Upper case piece of a slim servo: it closes the gear room, carries the upper ends of three shafts and bolts the servo to its frame. Datum: lower face z = 0, x from mid-length.

- Case outline 23 x 12 mm, R1 corners.
- The body's round-ended rim, 21.77 x 10.77 and 0.9 high, enters from below.
- Output, x 5.5: wheel 10.56 across; bearing 5 x 9 x 2.5 from z 5.7 up, inner ring 6 across; a 4.9 mm spline passes out. Up to 295 N sideways.
- Bushes with 1 mm shanks, flanges against z 5.7: 2.5 across at x -0.8, 2 across at x -6.35.
- Gears on those axes: 9.33 and 8.88 across.
- Frame against the ears' underside, z 1; four 2.6 holes on 28 x 7; at most 35 over the ears.
- Horn above z 9.
- Four M1.4 screws from below on 20.5 x 9.5, reaching z 3.7.
- Annual need: 5,000.

The two bushes and the bearing must line up with their partners in the body. I mill the cover from 6061-T6 and cut the gear room, which fits the rim, in one set-up with all three seats.

The room is 21.8 x 10.8 with round ends. That leaves walls of 0.6 and clears the output wheel by 0.12. The corners stay solid for the screw threads, tapped 4.3 deep for 3.7 of engagement.

A 2.5 mm bearing above z = 5.7 ends at 8.2, just over the 8 mm cover. A boss 9.7 across and 0.6 high covers it and still stays under the horn. A shallow relief keeps the turning inner ring off the metal.

The ears are part of the same piece, 1.5 thick and 31.8 over the tips, so the upper bearing's load goes to the frame without a joint. Each has a 2.2 slot open to its tip. The outside is anodised clear.

The part in CadQuery (millimetres):

```python
"""Gear cover."""

from math import radians, tan
import cadquery as cq


class Teeth:
    """Involute spur teeth; the addendum is in modules, and the backlash comes off each tooth's thickness."""

    def __init__(self, count, shift, addendum, pressure_angle=25, backlash=0.006):
        self.count = count
        self.shift = shift
        self.addendum = addendum
        self.pressure_angle = pressure_angle
        self.backlash = backlash

    @property
    def pitch_d(self):
        return MODULE * self.count


class Cluster:
    """A wheel pressed on the turned-down tooth ends of its pinion."""

    def __init__(self, wheel, pinion, pilot_d, seat_d, seat_l, pinion_face, nose_l, hub_l=0):
        self.wheel = wheel
        self.pinion = pinion
        self.pilot_d = pilot_d
        self.seat_d = seat_d
        self.seat_l = seat_l
        self.pinion_face = pinion_face
        self.nose_l = nose_l
        self.hub_l = hub_l

    @property
    def length(self):
        return self.nose_l + self.seat_l + self.pinion_face + self.hub_l


class Bearing:
    def __init__(self, bore, outside, width, ring_t):
        self.bore = bore
        self.outside = outside
        self.width = width
        self.ring_t = ring_t


class Bush:
    def __init__(self, bore, outside, flange_d):
        self.bore = bore
        self.outside = outside
        self.flange_d = flange_d


CASE_L, CASE_W, CORNER_R = 23, 12, 1
BOTTOM_H, BODY_H, COVER_H = 8, 11, 8
DECK_LEVEL = BOTTOM_H + BODY_H
EDGE_CHAMFER = 0.3
GEAR_WALL = 0.6  # of the gear cover
LEAD_IN = 0.2
SCREW_PITCH_X, SCREW_PITCH_Y = 20.5, 9.5
SCREW_D = 1.4
TAP_DRILL_D, TAP_DEPTH, TAP_DRILL_DEPTH = 1.1, 4.3, 5
MODULE = 0.3
FIRST = Cluster(Teeth(23, -0.55, 1.1, backlash=0.03), Teeth(8, 0.75, 0.75, 20), pilot_d=2.3, seat_d=2.9, seat_l=0.5, pinion_face=0.8, nose_l=0.05)
SECOND = Cluster(Teeth(29, -0.75, 1.05, 20, backlash=0.015), Teeth(7, 0.5, 0.8), pilot_d=1.85, seat_d=2.4, seat_l=1, pinion_face=1.4, nose_l=0.1)
THIRD = Cluster(Teeth(30, -0.5, 1.05), Teeth(8, 0.45, 0.85), pilot_d=2.15, seat_d=2.7, seat_l=1.1, pinion_face=3.15, nose_l=0.15, hub_l=0.2)
OUTPUT_TEETH = Teeth(34, -0.45, 1.05)
END_PLAY = 0.1
CENTRE_BUSH, POST_BUSH = Bush(1.5, 2.5, 3), Bush(1, 2, 2.5)
BUSH_FLANGE_T = 0.2
BUSH_CHAMFER = 0.1
BUSH_PRESS = 0.01
BUSH_SEAT_DEPTH, BUSH_PILOT_DEPTH, REAM_STOCK = 1.1, 1.6, 0.2
OUTPUT_X = 5.5
CENTRE_X = OUTPUT_X - (OUTPUT_TEETH.pitch_d + THIRD.pinion.pitch_d) / 2
POST_X = CENTRE_X - (THIRD.wheel.pitch_d + SECOND.pinion.pitch_d) / 2
SUNK = 0.75  # the first gear's nest and the stop finger's bay lie so far under the deck
SUNK_LEVEL = DECK_LEVEL - SUNK
FIRST_LEVEL = SUNK_LEVEL + BUSH_FLANGE_T
THIRD_LEVEL = FIRST_LEVEL + FIRST.length
GEARS_TOP = THIRD_LEVEL + THIRD.length
CEILING_LEVEL = GEARS_TOP + END_PLAY + BUSH_FLANGE_T
UPPER_BEARING = Bearing(5, 9, 2.5, 0.5)
RING_PRESS, RING_LEAD_IN = 0.005, 0.15
UPPER_SEAT = (UPPER_BEARING.outside - RING_PRESS, UPPER_BEARING.width)
EAR_SPAN, EAR_FROM, EAR_T, EAR_R = 31.8, 1, 1.5, 2
EAR_HOLE_D, EAR_PITCH_X, EAR_PITCH_Y = 2.6, 28, 7
EAR_SLOT_W, EAR_SLOT_X = 2.2, 13.6
EAR_CHAMFER, EAR_CHAMFER_X = 0.15, 12.4  # the chamfer ends where the cutter's shank nears the cover's wall
BOSS_D, BOSS_H, BOSS_CHAMFER, BOSS_HOLE_D = 9.7, 0.6, 0.2, 5.2
GEAR_ROOM_H = CEILING_LEVEL - DECK_LEVEL
RING_RELIEF_D, RING_RELIEF = 7.2, 0.1
DRILL_POINT = 140


def ear_slots(width):
    return (
        cq.Workplane("XY", origin=(0, 0, EAR_FROM))
        .rarray(EAR_SPAN, 1, 2, 1)
        .slot2D(EAR_SPAN - 2 * EAR_SLOT_X + width, width)
        .extrude(EAR_T)
    )


def drilled(diameter, depth, point=DRILL_POINT):
    """A blind hole from z = 0 upward, ending in the drill's point."""
    tip = diameter / 2 / tan(radians(point / 2))
    return (
        cq.Workplane("XZ")
        .polyline([(0, 0), (diameter / 2, 0), (diameter / 2, depth), (0, depth + tip)])
        .close()
        .revolve(360, (0, 0), (0, 1))
    )


def seat(diameter, depth, lead_in):
    """A flat-bottomed hole from z = 0 upward, with a chamfered mouth."""
    return (
        cq.Workplane("XZ")
        .polyline([(0, 0), (diameter / 2 + lead_in, 0), (diameter / 2, lead_in), (diameter / 2, depth), (0, depth)])
        .close()
        .revolve(360, (0, 0), (0, 1))
    )


def bush_seat(bush):
    """A reamed seat from z = 0 upward, over the rest of its drilled hole."""
    pilot = cq.Workplane("XY").circle((bush.outside - REAM_STOCK) / 2).extrude(BUSH_PILOT_DEPTH)
    return seat(bush.outside - BUSH_PRESS, BUSH_SEAT_DEPTH, BUSH_CHAMFER).union(pilot)


# Ears, with their upper edges chamfered
ear_holes = (
    cq.Workplane("XY", origin=(0, 0, EAR_FROM))
    .rarray(EAR_PITCH_X, EAR_PITCH_Y, 2, 2)
    .circle(EAR_HOLE_D / 2)
    .extrude(EAR_T)
)
ears = (
    cq.Workplane("XY", origin=(0, 0, EAR_FROM))
    .rect(EAR_SPAN, CASE_W)
    .extrude(EAR_T)
    .edges("|Z")
    .fillet(EAR_R)
    .cut(ear_slots(EAR_SLOT_W))
    .cut(ear_holes)
    .faces(">Z")
    .edges()
    .chamfer(EAR_CHAMFER)
)
ear_roots = (
    cq.Workplane("XY", origin=(0, 0, EAR_FROM))
    .rect(2 * EAR_CHAMFER_X, CASE_W)
    .extrude(EAR_T)
    .cut(ear_slots(EAR_SLOT_W + 2 * LEAD_IN))
)
case = (
    cq.Workplane("XY")
    .rect(CASE_L, CASE_W)
    .extrude(COVER_H)
    .edges("|Z")
    .fillet(CORNER_R)
    .faces(">Z")
    .edges()
    .chamfer(EDGE_CHAMFER)
)
boss = (
    cq.Workplane("XY", origin=(OUTPUT_X, 0, COVER_H))
    .circle(BOSS_D / 2)
    .extrude(BOSS_H)
    .faces(">Z")
    .edges()
    .chamfer(BOSS_CHAMFER)
)
cover = ears.union(ear_roots).union(case).union(boss)

# Gear room, the upper bearing's seat and the bushes' seats
gear_room = cq.Workplane("XY").slot2D(CASE_L - 2 * GEAR_WALL, CASE_W - 2 * GEAR_WALL).extrude(GEAR_ROOM_H)
ceiling = cq.Workplane("XY", origin=(OUTPUT_X, 0, GEAR_ROOM_H))
cover = (
    cover.cut(gear_room)
    .cut(seat(*UPPER_SEAT, RING_LEAD_IN).translate((OUTPUT_X, 0, GEAR_ROOM_H)))
    .cut(ceiling.circle(RING_RELIEF_D / 2).extrude(UPPER_BEARING.width + RING_RELIEF))
    .cut(ceiling.circle(BOSS_HOLE_D / 2).extrude(COVER_H))
)
for x, bush in ((CENTRE_X, CENTRE_BUSH), (POST_X, POST_BUSH)):
    cover = cover.cut(bush_seat(bush).translate((x, 0, GEAR_ROOM_H)))

screw_hole = drilled(TAP_DRILL_D, TAP_DRILL_DEPTH).union(cq.Workplane("XY").circle(SCREW_D / 2).extrude(TAP_DEPTH))
for sx, sy in ((1, 1), (-1, 1), (-1, -1), (1, -1)):
    cover = cover.cut(screw_hole.translate((sx * SCREW_PITCH_X / 2, sy * SCREW_PITCH_Y / 2, 0)))

result = cover
```
